Two bolted joints between the stacked cabinets of an extractor must hold about 900 Pa of suction. The sheet-metal faces round the edge have to meet metal to metal, because they carry the load, and the bolts through them carry the earth bond.

Measure from the middle of the joint. Inside the bearing flanges lies a flat step, 1.5 mm deep. It is bounded by flange edges 302 to each side and 267 to the rear. Six M8 bolts stand further out, at 314 to each side. The opening that must stay free is at most 560 wide and 490 deep. The face above covers the step inward to 272 at the sides, 237 at the rear and 247 at the front. Joints are opened only for repair. Please design the seal; we need 800 a year.

A soft foam ring in the step lets the flanges close fully. It is 2.5 mm thick and is squeezed to 1.5 mm, or by two fifths, which takes up small waves in the sheets.

The ring is 600 × 530 mm outside, so it lies 2 mm inside the flange edges and wholly inside the bolts. The bolt holes then need no seals of their own. Its band is 16 mm wide. The inner edge stays 4 mm clear of the largest opening, and the face above covers the full band, with 2 mm to spare at the front.

Die cutting it in one piece avoids joints at the corners, where strips would leak. Corners have 3 mm radii inside and out. An adhesive face holds it while the upper cabinet comes down.

CAD program (build123d, mm):

```python
"""Gasket."""

from functools import cache
from build123d import *

HALF_W = 332
FRONT_Y = -278
BACK_Y = 316
MID_Y = (FRONT_Y + BACK_Y) / 2
TOP_FLANGE = 30
GASKET_INSET, GASKET_W, GASKET_T, SEAL_R = TOP_FLANGE + 2, 16, 2.5, 3
GASKET_SIZE = (2 * (HALF_W - GASKET_INSET), BACK_Y - FRONT_Y - 2 * GASKET_INSET)
GASKET_WINDOW = [side - 2 * GASKET_W for side in GASKET_SIZE]


@cache
def make_gasket():
    """It lies in the step inside the top flanges, and is squeezed by two fifths where they bear. The joint's middle is at y = MID_Y, 19 behind the origin, and y runs to the rear"""
    with BuildPart() as part:
        with BuildSketch():
            with Locations((0, MID_Y)):
                RectangleRounded(*GASKET_SIZE, SEAL_R)
                RectangleRounded(*GASKET_WINDOW, SEAL_R, mode=Mode.SUBTRACT)
        extrude(amount=GASKET_T)
    return part.part


result = make_gasket()
```
